A measuring head has to stand 85 mm off the adapter ring on a robot's tool flange. We need the piece between them.

Heights count from the ring's top face.
- Ring: 170 across, with a central recess of 80 diameter, 5 deep. Six 9 mm holes on a 100 circle, the first at 30°, lead to M8 threads in the robot's flange that begin 37 below.
- An 8 mm dowel stands 13 out of the ring at radius 50, at 0°.
- The head's foot is a disc 160 across and 12 thick, with a central spigot of 68, 4 long. It has six M6 threads on a 146 circle, the first at 0°, and a reamed 6 mm hole at radius 73, at 90°. It must always return to the same angle.

The head weighs about 15 kg, its centre about 100 above its foot, and sees up to 4 g. The head comes off for calibration while this piece stays on the robot. 60 a year.

Calibration means that each joint must centre and clock itself. A spigot of 80, 4 long, fits the ring's recess, and a reamed hole 14 deep takes the dowel. On top, the 68 bore centres the head's foot and a 6 mm pin at radius 73 sets its angle.

The body is 132 across. Six M8 screws sit deep inside it in 15 mm counterbores and bear on an 11 mm floor, so M8 x 60 reaches 12 into the robot's flange. The counterbores leave 8.5 mm of wall on both sides.

At the top a flange of 160, 12 thick, meets the foot. Six M6 screws enter it from below on a 146 circle, their heads 2 mm clear of the waist. So the head comes off and the spool stays.

At 4 g the moment at the ring is 15 x 39.2 x 0.185 = 109 N m, or 730 N on the most loaded M8. Aluminium 6061 is ample, and the shape is turned, then drilled.

The part in CadQuery (millimetres):

```python
"""Adapter spool. Here z counts from the robot's wrist centre: the ring's top face lies at z = 212."""

import math
import cadquery as cq

DRILL_POINT = 118
SLIP = 0.04  # play of a spigot
FLANGE_CIRCLE = 100
RING_TOP = 212
SPOOL_TOP = 297
SCREW_SEAT = 223  # the heads of the adapter screws bear here
FOOT_CIRCLE = 146
FLANGE = 12  # thickness of the top flange
EDGE = 1  # chamfer on the turned corners

spigot, body, rim, bore = (80 - SLIP) / 2, 132 / 2, 160 / 2, 68 / 2
bottom, under = RING_TOP - 4, SPOOL_TOP - FLANGE

# The turned shape
spool = (
    cq.Workplane("XZ")
    .polyline([
        (bore + EDGE, bottom),
        (spigot - EDGE, bottom),
        (spigot, bottom + EDGE),
        (spigot, RING_TOP),
        (body - EDGE, RING_TOP),
        (body, RING_TOP + EDGE),
        (body, under),
        (rim - EDGE, under),
        (rim, under + EDGE),
        (rim, SPOOL_TOP - EDGE),
        (rim - EDGE, SPOOL_TOP),
        (bore + EDGE, SPOOL_TOP),
        (bore, SPOOL_TOP - EDGE),
        (bore, bottom + EDGE),
    ])
    .close()
    .revolve(360, (0, 0), (0, 1))
)

# Adapter screws M8, foot screws M6 and the foot's dowel
spool = (
    spool.faces(">Z")
    .workplane(origin=(0, 0, SPOOL_TOP))
    .polarArray(FLANGE_CIRCLE / 2, 30, 360, 6)
    .cboreHole(9, 15, SPOOL_TOP - SCREW_SEAT)
    .polarArray(FOOT_CIRCLE / 2, 0, 360, 6)
    .hole(6.6)
    .pushPoints([(0, FOOT_CIRCLE / 2)])
    .hole(6)
)

# Reamed dowel hole in the ring's joint face, with the drill's deeper end
core, ream, deep = 8 / 2 - 0.1, 14, 14 + 2
point = core * math.tan(math.radians(90 - DRILL_POINT / 2))
dowel_hole = (
    cq.Workplane("XZ", origin=(FLANGE_CIRCLE / 2, 0, RING_TOP))
    .polyline([(0, 0), (8 / 2, 0), (8 / 2, ream), (core, ream), (core, deep), (0, deep + point)])
    .close()
    .revolve(360, (0, 0), (0, 1))
)

result = spool.cut(dowel_hole)
```
